Each side of a steel robot hull needs a support for one edge of a removable electronics shelf weighing up to 3 kg with its cables, in jolts of 3 g; that makes 200 supports a year. Taking the wall's inner face and the middle of the rear wall post as datum, two posts 38 mm wide stand 24 mm in from the wall at 0 and 137 mm forward, a cross wall follows at 159, the shelf's edge is 32.5 mm from the wall, and its two M5 screws come down from above at -1 and 129, both 41.5 mm from the wall. Nobody can reach underneath with a spanner once the drives are in.

The screws sit in front of the posts, but the wall that can hold the part is behind them. So the ledge is a strip 178 x 26 mm that runs in front of both posts, with a tongue 97 mm wide that passes between them to the wall and is welded there. It clears the posts by 1 mm at the tongue's sides and 0.5 mm in front.

It is laser-cut from 6 mm S235. The load hardly matters: half of 3 kg at 3 g is 44 N, and 44 x 41.5 mm on the 97 x 6 mm tongue gives about 3 MPa. The thickness is for the screws. It gives M5 seven turns of thread, so the holes are tapped in the plate and no nut has to be held from below. The part is flat and symmetrical through its thickness, so the same piece turned over serves the other side.

The part in CadQuery (millimetres):

```python
"""Shelf ledge. Lies before the two rear posts, with a tongue between them to the wall.

Drawn for the left side from the robot's own origin, x forward and y to the left:
the rear post's middle is at x = -274, the wall's inner face at y = 182.5, and z = 0 is halfway through the plate."""

import cadquery as cq

PIVOT_Z, STATION = 175, 180
PIVOTS = [(-137 + STATION * k, PIVOT_Z) for k in range(3)] + [(347, PIVOT_Z)]
TIE = (-274, 198)
HULL_W = 370
SHEET_T = 2.5
HULL_IN = HULL_W / 2 - SHEET_T
POST_W = 38
POST_DEEP = 24
LEDGE_X = (-295, -117)
LEDGE_IN = 132
LEDGE_T = 6
SHELF_SCREW = 5
SHELF_HOLES = [(x, y) for x in (-275, -145) for y in (-141, 141)]

LEDGE_HOLES = [(x, y) for x, y in SHELF_HOLES if y > 0]

edge, gap = HULL_IN - POST_DEEP - 0.5, POST_W / 2 + 1
(back, front), (near, far) = LEDGE_X, (TIE[0] + gap, PIVOTS[0][0] - gap)

result = (
    cq.Workplane("XY")
    .polyline([(back, LEDGE_IN), (front, LEDGE_IN), (front, edge), (far, edge), (far, HULL_IN), (near, HULL_IN), (near, edge), (back, edge)])
    .close()
    .extrude(LEDGE_T / 2, both=True)
    .edges("|Z")
    .fillet(1)
    .faces(">Z")
    .workplane(origin=(0, 0, 0))
    .pushPoints(LEDGE_HOLES)
    .hole(SHELF_SCREW)
)
```
